- Seals a die-cast connector box to the flat top of a motor's frame, to IP65, with oil about.
- Datum: centre of the box's four screws, which lie on a 31.8 mm square.
- Box foot: 42.6 mm wide, from 32 mm ahead to 22.5 mm behind the datum; corners of 5 mm radius in front, 2 mm behind. Its wall is 3 mm thick.
- Each screw stands in a pillar whose foot reaches in to 11.1 mm from the centre lines. The screws' holes are open to the weather.
- Round each screw, a bare pad 5.4 mm across reaches 0.8 mm down to the frame. It carries the earth and sets the gap.
- Leads come up 17.1 mm behind the datum, through a bush 20 mm wide that ends 19.5 mm behind it.
- 20,000 a year.

Water can run down the screws, so sealing the rim isn't enough. Each screw needs rubber between its hole and the room for the leads.

I cut the gasket from 1 mm nitrile sheet, which stands oil, on a steel-rule die. The pads stop the box at 0.8 mm, so the rubber is always squeezed by 20%, however hard the screws are turned.

The outline follows the box's foot. Four 5.6 mm holes clear the pads by 0.1 mm all round. The window is a cross that passes inside the screws: its edges lie 10.1 mm from the centre lines, which leaves 3 mm of rubber beside each hole. The pillar's foot presses on 2 mm of that. Along the walls the rim is 3 to 3.5 mm wide. The window is 20.2 mm wide at the rear and ends 19.5 mm behind the datum, so the bush just fits in it.

CAD program (CadQuery, mm):

```python
"""Box gasket."""

import cadquery as cq

SIDE = 130
GASKET_T, GASKET_SET = 1, 0.8  # free, and squeezed
POWER_TOP = 111
BOX_FOOT, BOX_TOP = SIDE / 2 + GASKET_SET, 88
BOX_H = BOX_TOP - BOX_FOOT
BOX_ROWS = [(0, 21.3, 32), (8, 21.1, 31.2), (16, 20.9, 29), (BOX_H, 20.75, 26)]  # height, half width, nose
BOX_TAIL, BOX_TAIL_R, BOX_NOSE_R = 1.2, 2, 5  # the tail is so much longer than half the width
BOX_WALL = 3
BOND_PAD_D = 5.4  # bare pads under the box's foot reach through this gasket: they set its squeeze, and earth the box to the frame
BOND_HOLE_D = BOND_PAD_D + 0.2
POWER = dict(thread=34.9, flange=40.5, holes=31.8, flange_t=2.7, high=POWER_TOP - BOX_TOP - GASKET_SET, tail=31.8, pin=2.4)  # 1 3/8-18 UNEF


def corners_of(x, y):
    return [(x, y), (-x, y), (-x, -y), (x, -y)]


POWER_SCREWS = corners_of(POWER["holes"] / 2, POWER["holes"] / 2)


def outline(corners):
    """A closed outline through corners; a third number rounds that corner."""
    points = [c[:2] for c in corners]
    sketch = cq.Sketch().polygon(points + points[:1])
    for c in corners:
        if len(c) == 3:
            nearest = cq.selectors.NearestToPointSelector((c[0], c[1], 0))
            sketch = sketch.reset().vertices(nearest).fillet(c[2])
    return sketch.reset()


def box_corners(half, nose, inset=0.0):
    tail_r, nose_r = max(BOX_TAIL_R - inset, 1), BOX_NOSE_R - inset
    return [(nose - inset, inset - half, nose_r), (nose - inset, half - inset, nose_r), (inset - half - BOX_TAIL, half - inset, tail_r), (inset - half - BOX_TAIL, inset - half, tail_r)]


def box_gasket_opening():
    """Corners of the gasket's window, which passes inside the four screws."""
    _, half, nose = BOX_ROWS[0]
    wide, screw, ear, tail = half - 3.5, POWER["holes"] / 2, BOND_HOLE_D / 2 + 3, -half - BOX_TAIL + BOX_WALL
    upper = [(nose - 3.5, screw - ear, 2), (screw - ear, screw - ear, 3), (screw - ear, wide, 1.5), (ear - screw, wide, 1.5), (ear - screw, screw - ear, 3), (tail, screw - ear, 1.5)]
    return upper + [(x, -y, r) for x, y, r in reversed(upper)]


window = cq.Workplane("XY").placeSketch(outline(box_gasket_opening())).extrude(GASKET_T, both=True)

gasket = (
    cq.Workplane("XY")
    .placeSketch(outline(box_corners(*BOX_ROWS[0][1:])))
    .extrude(GASKET_T)
    .cut(window)
    .faces(">Z")
    .workplane(origin=(0, 0, GASKET_T))
    .pushPoints(POWER_SCREWS)
    .hole(BOND_HOLE_D)
)

result = gasket
```
